This is the lower half of a 31 g toy quadcopter's body. It holds the battery and carries a camera tray. Datum: the ground under the craft's centre; x left, y to the tail, z up.

- Upper shell: rim at z 12.3, 22.2 wide, y -20.9 to 21.6. Four bosses at x ±8.3, y -15.9 and 17.2, with 2.9 mm spigots 0.4 long and pilots for 1.4 x 5 screws from below.
- Cell: 18 x 26 x 6.8, centred at y 1, top at z 12.35.
- Tray: bears at z 4.5. Two 1.4 x 5 screws at (2.4, -14.4) and (0, 17.2) pass 1 mm of tray. Two 1.1 mm pegs at (8.9, 11) and (-8.9, -11). The video module lies in it, under the cell. Its camera box, 10.3 wide, fills y -19.5 to -13.8 up to z 9.1, where this part holds its lid down; a 3.25 mm notch in the lid lets in a boss for the front screw.
- A three-way plug, under 2 x 4.8, passes down behind the cell.
- Folded arms come no nearer to its sides than x ±11.5.

Expect 1 m drops. The cell warms in use, and weight matters. 200,000 a year.

I make it a shallow rim that carries on the upper shell's outline, with a narrower box under it for the cell. The box is 21.6 wide, which keeps it inside the folded arms. ABS takes the knocks, and injection moulding gives bosses, ribs and wells in one piece with 1.05 mm walls. Round the screws they thin: behind the rear wells to 0.77 at the mouth and 0.90 at z 9.1, in the front wells' collars to 0.79, and round the tray screws' pilots to 0.94, or 0.74 at the front one's lead-in. Each stretch is narrow or short enough to fill from the thicker plastic beside it.

The cell lies on the floor, whose top is at z 5.55, between ribs that leave 0.3 on each side. Three windows of 13 x 6.2 lighten the floor and let air to the cell; the tray covers them from below. A slot of 2.2 x 5 at the cell's tail end passes the plug. Its front 0.7 lies under the cell, which leaves 4.3 open, so the plug is threaded through before the shell closes on the cell.

The body screws sit in 3.1 mm wells with 1 mm of plastic under each head, so 4 mm of thread reaches the upper bosses. Recesses at the rim take the spigots. The tray's front boss hangs outside the box and its rear boss stands inside, both clear of the cell.

The part in build123d (millimetres):

```python
"""Lower shell."""

import math
from functools import cache
from build123d import *

WALL, DRAFT = 1.05, 1  # ABS mouldings: the thinnest wall that fills
SLIP = 0.1
PILOT_D = 1.1
PILOT_DEPTH = 4.6
CLEAR_D = 1.6
BOSS_D, WELL_D, SEAT, SPIGOT = 3.0, 3.0, 1.0, 0.4
TOWER_D = WELL_D + 2 * WALL
PEG_D = 1.1
SHELL_SCREWS = [(s * 8.3, y) for y in (-15.9, 17.2) for s in (1, -1)]
TRAY_SCREWS = [(2.4, -14.4), (0, 17.2)]  # both clear of the cell's bay
SEAM_Z = 12.3
BAND_Z = 9.1
BELLY_Z = 4.5
HALF_W, NOSE_Y, TAIL_Y, END_SAG, CORNER_R = 11.1, -20.9, 21.6, 1.6, 1.5
BELLY_HALF, BELLY_FRONT, BELLY_REAR, BELLY_R = 10.8, -13.8, 19.6, 1.2
SCREW_COLLAR_Z = 8.4
TRAY_PEGS, RIB_Y, RIB_H = [(8.9, 11), (-8.9, -11)], (-6.5, 7.5), 4.8
FLOOR_WINDOW = (13, 6.2)
FLOOR_WINDOW_PITCH = 7.9
LEAD_SLOT, LEAD_SLOT_AT = (2.2, 5.0), (-4.1, 15.8)  # passes the video module's plug
CELL_SIZE, CELL_Y, CELL_PLAY = (18, 26, 6.8), 1.0, 0.3  # a pouch of 24, and its protection board; the bay is 27.2 long


def level(z):
    return Plane.XY.offset(z)


def posts(places, d, start, end, draft=DRAFT):
    """Upright bosses or core pins, d across at the height start and narrowing with draft to the height end."""
    length = abs(end - start)
    way = (0, 0, math.copysign(1, end - start))
    tip = d / 2 - length * math.tan(math.radians(draft))
    return [Solid.make_cone(d / 2, tip, length, Plane((x, y, start), z_dir=way)) if draft else Solid.make_cylinder(d / 2, length, Plane((x, y, start), z_dir=way)) for x, y in places]


def pilots(places, z, depth=PILOT_DEPTH):
    """Pilot holes, with a lead-in, for screws that come from below."""
    return posts(places, PILOT_D, z, z + depth, 0) + posts(places, PILOT_D + 0.4, z, z + 0.3, 38)


def wells(places, bottom, seat):
    """Wells for screw heads, and the clearance holes above them."""
    return posts(places, WELL_D + 0.1, bottom, seat, 0.6) + posts(places, CLEAR_D, seat, seat + SEAT, 0)


def hull_plan(z, front, middle, rear, nose, tail, corner, tail_corner=None):
    """The body's plan at z: bowed nose and tail, straight or bowed sides, round corners."""
    with BuildSketch(level(z)) as plan:
        with BuildLine():
            a, b = nose + END_SAG, tail - END_SAG
            ThreePointArc((-front, a), (0, nose), (front, a))
            ThreePointArc((-rear, b), (0, tail), (rear, b))
            for s in (1, -1):
                if middle == front:
                    Line((s * front, a), (s * rear, b))
                else:
                    ThreePointArc((s * front, a), (s * middle, 0), (s * rear, b))
        make_face()
        fillet(plan.vertices().group_by(Axis.Y)[0], corner)
        fillet(plan.vertices().group_by(Axis.Y)[-1], tail_corner or corner)
    return plan.sketch


def belly_box(bottom, top, inset=0.0):
    """A length of the drafted box that belly and tray share."""
    with BuildPart() as p:
        inset += (BAND_Z - top) * math.tan(math.radians(DRAFT))
        with BuildSketch(level(top)):
            with Locations((0, (BELLY_FRONT + BELLY_REAR) / 2)):
                RectangleRounded(2 * (BELLY_HALF - inset), BELLY_REAR - BELLY_FRONT - 2 * inset, max(BELLY_R - inset, 0.4))
        extrude(amount=bottom - top, taper=DRAFT)
    return p.part


def band(inset=0.0):
    """The lower shell's rim, which continues the hull; with an inset, the room in it."""
    with BuildPart() as p:
        loft([hull_plan(z, *[HALF_W - inset - lean] * 3, NOSE_Y + inset + 2 * lean, TAIL_Y - inset - 2 * lean, CORNER_R - inset) for z, lean in ((BAND_Z + inset, 0.1), (SEAM_Z, 0))], ruled=True)
    return p.part


@cache
def make_lower_shell():
    floor = BELLY_Z + WALL
    with BuildPart() as room:
        add([band(WALL), belly_box(floor, BAND_Z + WALL + 0.1, WALL)])
        # Screw towers, the tray's rear boss, ribs that hold the cell
        add(posts(SHELL_SCREWS, TOWER_D + 0.15, BELLY_Z, SEAM_Z + 1, 0.6), mode=Mode.SUBTRACT)
        with BuildSketch(level(BELLY_Z)):
            with Locations([(x + math.copysign(2, x), y + 2) for x, y in SHELL_SCREWS[2:]]):
                Rectangle(5.5, 5.5)
        extrude(amount=SEAM_Z + 1 - BELLY_Z, taper=0.6, mode=Mode.SUBTRACT)
        add(posts(TRAY_SCREWS[1:], BOSS_D + 0.1, BELLY_Z, BELLY_Z + PILOT_DEPTH + WALL + 0.2, 0.7), mode=Mode.SUBTRACT)
        with BuildSketch(level(BELLY_Z)):
            with Locations([(s * (CELL_SIZE[0] / 2 + CELL_PLAY + 1), y) for s in (1, -1) for y in RIB_Y]):
                Rectangle(2, 1.1)
            with Locations((0, TRAY_SCREWS[1][1] + 1.5)):
                Rectangle(2.6, 2.6)
        extrude(amount=RIB_H, taper=0.7, mode=Mode.SUBTRACT)
    with BuildPart() as p:
        add([band(), belly_box(BELLY_Z, BAND_Z)])
        add(posts(SHELL_SCREWS[:2], TOWER_D - 0.4, BAND_Z, SCREW_COLLAR_Z))
        add(posts(TRAY_SCREWS[:1], BOSS_D + 0.1, BAND_Z, BELLY_Z, 0.7))  # the tray's front boss stands inside the camera's box
        add(room.part, mode=Mode.SUBTRACT)
        # Screw wells, recesses for the spigots, pilot and peg holes, slot for the video lead
        seat = SEAM_Z - SPIGOT - SEAT
        add(wells(SHELL_SCREWS[:2], SCREW_COLLAR_Z, seat) + wells(SHELL_SCREWS[2:], BELLY_Z, seat), mode=Mode.SUBTRACT)
        add(posts(SHELL_SCREWS, BOSS_D + SLIP, SEAM_Z, SEAM_Z - SPIGOT, 5), mode=Mode.SUBTRACT)
        add(pilots(TRAY_SCREWS, BELLY_Z) + posts(TRAY_PEGS, PEG_D + 2 * SLIP, BELLY_Z, floor, 0), mode=Mode.SUBTRACT)
        with BuildSketch(level(BELLY_Z)):
            with Locations(LEAD_SLOT_AT):
                RectangleRounded(*LEAD_SLOT, 0.5)
            # Windows that lighten the floor and air the cell; the video module screens them
            with Locations((0, CELL_Y)), GridLocations(0, FLOOR_WINDOW_PITCH, 1, 3):
                RectangleRounded(*FLOOR_WINDOW, 1)
        extrude(amount=WALL, mode=Mode.SUBTRACT)
    return p.part


result = make_lower_shell()
```
